- Goes under three screw heads that clamp a carbon and epoxy spring up against a metal ankle piece, in a prosthetic foot.
- Datum: axis of the centre screw, heelward positive.
- Centre screw: M8, head 14 mm across, 15.6 kN. Two M6 screws 11 mm heelward, 8 mm to either side, heads 10.5 mm across, 9.2 kN each.
- The laminate's underside is flat within 0.02 mm from 8 mm toeward of the axis to 40 mm heelward, and at least 20 mm to either side at the screws. Its holes are 9 and 6.6 mm.
- The laminate bends at every step, 2 million times, and mustn't be cut or dented.
- Rain and sweat collect here; carbon makes many metals corrode.
- 1,500 a year.

Directly under the M8 head the laminate would see 15.6 kN on 90 mm², or 173 N/mm². A common plate under all three heads gives about 690 mm² of contact and a mean of 50 N/mm² for the full 34 kN.

The plate is 26 × 32 mm. It reaches from 7.5 mm toeward to 18.5 mm heelward, which covers every head and stays on the flat part of the laminate. Its holes match the laminate's, so one set of screws lines everything up.

Stainless 316 stands up to wet contact with carbon. A flat outline with three holes needs no tool of its own, so it is laser-cut from 3 mm sheet. The corners are rounded to 4 mm, and the piece is tumbled until no edge can notch the laminate, then passivated.

The model, in FreeCAD:

```python
"""Backing plate."""

import FreeCAD as App
import Part
from FreeCAD import Vector

SCREW_X = 11
SCREW_Y = 8
PLATE_X, PLATE_HALF, PLATE_T, PLATE_R = (-7.5, 18.5), 16, 3, 4  # spreads the three screws' pull over the laminate
M6_CLEAR = 6.6
M8_WIDE = 9


def clamp_holes(z):
    """The holes for the three screws under the ankle piece: each one's mouth at this height, and its diameter."""
    return [(Vector(0, 0, z), M8_WIDE), *((Vector(SCREW_X, side * SCREW_Y, z), M6_CLEAR) for side in (-1, 1))]


plate = Part.makeBox(PLATE_X[1] - PLATE_X[0], 2 * PLATE_HALF, PLATE_T, Vector(PLATE_X[0], -PLATE_HALF, 0))
plate = plate.makeFillet(PLATE_R, [e for e in plate.Edges if e.BoundBox.ZLength > PLATE_T / 2])
for at, d in clamp_holes(PLATE_T):
    plate = plate.cut(Part.makeCylinder(d / 2, PLATE_T, at, Vector(0, 0, -1)))

result = plate
Part.show(result)
```
